A pivot on the side of a robot's elbow needs a cover that keeps its grease in and spray out. The hub is cast aluminium with a flat face about 125 mm across and a bore of 75 mm, which can be machined further if the cover needs it. Measured inward from that face, the shaft's end stands at 3 mm, its lock nut of 58 mm diameter from 5 to 14 mm, and the bearing starts at 14 mm. Shaft and nut turn against the hub. A fitter has to get the cover off to reach the nut. It carries no load; 600 a year.

With no load to carry and a need for quick removal, a plastic cap that snaps in is enough. It is turned from acetal rod, which is springy and takes no harm from grease.

A flange of 120 mm lies on the hub's face. A spigot reaches 10 mm into the bore, 4 mm short of the bearing. It is hollow to 68 mm, so the 58 mm nut has 5 mm of room all round, and the hollow goes on into the flange, which leaves the shaft's end 8 mm clear.

A bead 0.4 mm high near the spigot's end snaps into a groove cut in the bore. Going in, it is squeezed by 0.38 mm on a radius of 37.5 mm, a strain of 1%, which the 3.5 mm wall takes. A sloping lead starts it. The back slopes too, at 45°, so that it holds the cap but slides out when the cap is pried; a square back would lock. Prying it off may spoil the bead, so the fitter should bring a spare.

The flange lies flat on a face that is 5 mm wider, so a screwdriver would find no edge under a plain rim. Two opposite notches are therefore milled in the flange's underside, 12 mm wide, 2 mm high and 8 mm in from the rim. They take a blade 10 mm wide.

The snap alone wouldn't keep spray out. The bead needs some 0.15 mm of play in its groove, so nothing presses the flange onto the hub, and water could creep in under it. So a thin ring of soft sealing compound, about 90 mm across, goes on the hub's face each time a cap is fitted. The notches end outside it, at 104 mm across, and as it never hardens, the cap still comes off.

CAD program (OpenSCAD, mm):

```openscad
// Elbow cap. z = 0 is the hub's face and z points out of the hub, so the spigot lies at negative z.

$fn = 192;
eps = 1;

LEAD_IN = 1;
PLAY = 0.04;
DOWEL_SLIDE = 2;  // a slot is so much longer than wide

PIVOT_BEARING_D = 75;
CAP_DEPTH = 8;
CAP_SPIGOT = 10;
CAP_BEAD = [4, 0.4];
// for a screwdriver; reach: in from the rim
NOTCH_WIDTH = 12;
NOTCH_HEIGHT = 2;
NOTCH_REACH = 8;

CAP_R = PIVOT_BEARING_D / 2 - PLAY;
ELBOW_CAP = [
    [0, CAP_DEPTH - 3],
    [34, CAP_DEPTH - 3],
    [34, -CAP_SPIGOT],
    [CAP_R - LEAD_IN, -CAP_SPIGOT],
    [CAP_R + CAP_BEAD[1], 3 - CAP_SPIGOT],
    [CAP_R + CAP_BEAD[1], CAP_BEAD[0] - CAP_BEAD[1] - CAP_SPIGOT],  // the bead's back slopes at 45 degrees
    [CAP_R, CAP_BEAD[0] - CAP_SPIGOT],
    [CAP_R, 0],
    [60, 0],
    [60, CAP_DEPTH - 3],
    [57, CAP_DEPTH],
    [0, CAP_DEPTH]
];

// Round-ended, along x
module slot(width, depth) {
    translate([0, 0, -eps])
        linear_extrude(depth + eps)
            hull()
                for (x = [-1, 1] * DOWEL_SLIDE / 2)
                    translate([x, 0]) circle(d = width);
}

// Pry notches in the flange's underside, open at the rim; they end outside the ring of sealing compound
module pry_notches() {
    for (x = [-1, 1] * (60 - NOTCH_REACH + (NOTCH_WIDTH + DOWEL_SLIDE) / 2))
        translate([x, 0, 0]) slot(NOTCH_WIDTH, NOTCH_HEIGHT);
}

difference() {
    rotate_extrude() polygon(ELBOW_CAP);
    pry_notches();
}
```
